- Frame behind the door opening of a bench sound cabinet. It stiffens the opening, gives it a smooth inner rim and backs the hinges.
- Datum: centre of the opening, on the outer face of the cabinet's front.
- Front sheet: 1.2 mm steel, opening 238 × 326 mm with 14 mm corners. Its inner face is flat to 144.8 mm left and 152.8 mm right of centre. The cabinet floor is 173 mm below centre.
- Door: a clear plate that closes flat on the outer face.
- Hinges: M4 screws from inside, 137 mm left of centre, at heights of ±107 and ±133 mm. Each hinge has a 0.7 N m detent that presses the door shut, and a leaf 36 mm high, whose edge away from the door lies 6 mm to the left of its screws.
- Load: a 0.7 kg door, its weight about 125 mm from the hinge line.
- A jack knob stands 25 mm behind the datum face. Hands and a beaker 109 mm wide over its spout and 186 mm high must pass.
- 1,500 a year; wet cloths and splashes.

The door's weight is a small load: 0.7 × 9.81 × 125 / 240 = 3.6 N of pull at each hinge. The detent pulls harder: 700 / 6 = 117 N at each hinge, or 58 N a screw. Even the front sheet alone would bear that: across the leaf's height less two 4.5 mm holes it is bent to 700 × 6 / (27 × 1.2²) = 108 MPa, and soft steel yields at 140 MPa or more. What matters is a front sheet with a large hole in it. A flat doubler would leave that edge floppy, so I press a shallow tray from 1 mm DC01 and spot-weld and glue it behind.

The tray's floor lies 8 mm behind the outer face, well clear of the knob. A 12 mm ledge remains around a 214 × 302 mm opening, wide enough for hand and beaker. The side flanges are 25.5 mm wide, to reach behind the hinge screws, where the steel becomes 2.2 mm thick. Top and bottom have only 9 mm, because the floor is close. That is too narrow to spot-weld: the bend takes 3 mm and leaves 6 mm flat, where 1 mm sheet wants about 11 mm. So I spot-weld only the sides, which have 22.5 mm flat, and glue the top and bottom flanges, clamped until the glue sets. It is a structural epoxy of a grade that can be powder-coated and stands the oven's 200 °C. The hinges pull on a welded side, so the epoxy has only to hold the sheet's edge to the tray.

The bend also leaves a groove 3 mm wide and 3 mm deep behind the front sheet's edge, all round, where splashes would stand and rust the joint. After welding I have it filled flush with the same epoxy, about 2 mL, and smoothed before powder-coating. The model shows only the bare tray, without spot welds or epoxy.

Inside bend radii are 2 mm, twice the thickness, so that the sheet draws without tearing. The hinge holes are 5.5 mm: the front sheet locates the M4 screws, and these must not fight it after welding. At 1,500 a year a laser-cut blank and one press stroke are enough.

CAD program (FreeCAD, mm):

```python
"""Door seat.

The origin is the centre of the opening on the inner face of the front sheet, 1.2 mm behind the brief's datum.
Seen from the front, X points right, Y down and Z into the cabinet.
"""

import FreeCAD as App
import Part
from FreeCAD import Vector

SHEET = 1.2
CLEAR = {3: 3.4, 4: 4.5, 5: 5.5}
DOOR_LEFT = -125
DOOR_W = 242
DOOR_H = 330
DOOR_R = 12
DOOR_LAP = 2
SEAT_W, SEAT_H, SEAT_R, SEAT_DEEP, SEAT_LEDGE, SEAT_T = DOOR_W - 2 * DOOR_LAP, DOOR_H - 2 * DOOR_LAP, 14, 8, 12, 1
SEAT_X = DOOR_LEFT + DOOR_W / 2
SEAT_FLANGE = (SEAT_W + 51, SEAT_H + 18)  # spot-welded at the sides, glued at top and bottom
HINGE_X = -129
LEAF_HOLE = 12
HINGE_ZS, LEAF_HOLES = (-120, 120), (-13, 13)
HINGE_SCREWS = [z + dz for z in HINGE_ZS for dz in LEAF_HOLES]


def rounded_block(w, h, r, z, height):
    """A block centred on the Z axis, standing on z, with rounded upright edges."""
    block = Part.makeBox(w, h, height, Vector(-w / 2, -h / 2, z))
    return block.makeFillet(r, [e for e in block.Edges if e.BoundBox.ZLength > height / 2])


def seat_form(skin, flange=SEAT_FLANGE):
    """All that lies in front of the door seat's face (skin 0) or of its back (skin SEAT_T)."""
    w, h = SEAT_W + 2 * skin, SEAT_H + 2 * skin
    top = skin + SEAT_DEEP - SHEET
    slab = rounded_block(*flange, 6, skin - 20, 20)
    form = slab.fuse(rounded_block(w, h, SEAT_R + skin, skin, top - skin)).removeSplitter()

    foot = []
    for e in form.Edges:
        c = e.CenterOfMass
        if abs(c.z - skin) < 0.01 and abs(c.x) < w / 2 + 0.1 and abs(c.y) < h / 2 + 0.1:
            foot.append(e)
    form = form.makeFillet(3 * SEAT_T - skin, foot)  # the groove this leaves is filled with epoxy after welding
    rim = [e for e in form.Edges if abs(e.CenterOfMass.z - top) < 0.01]
    return form.makeFillet(2 * SEAT_T + skin, rim)


seat = seat_form(SEAT_T).cut(seat_form(0))

cuts = [rounded_block(SEAT_W - 2 * SEAT_LEDGE, SEAT_H - 2 * SEAT_LEDGE, DOOR_R, 0, 2 * SEAT_DEEP)]
for z in HINGE_SCREWS:
    cuts.append(Part.makeCylinder(CLEAR[5] / 2, 2 * SEAT_DEEP, Vector(HINGE_X - LEAF_HOLE - SEAT_X, z, 0)))

result = seat.cut(cuts).removeSplitter()
Part.show(result)
```
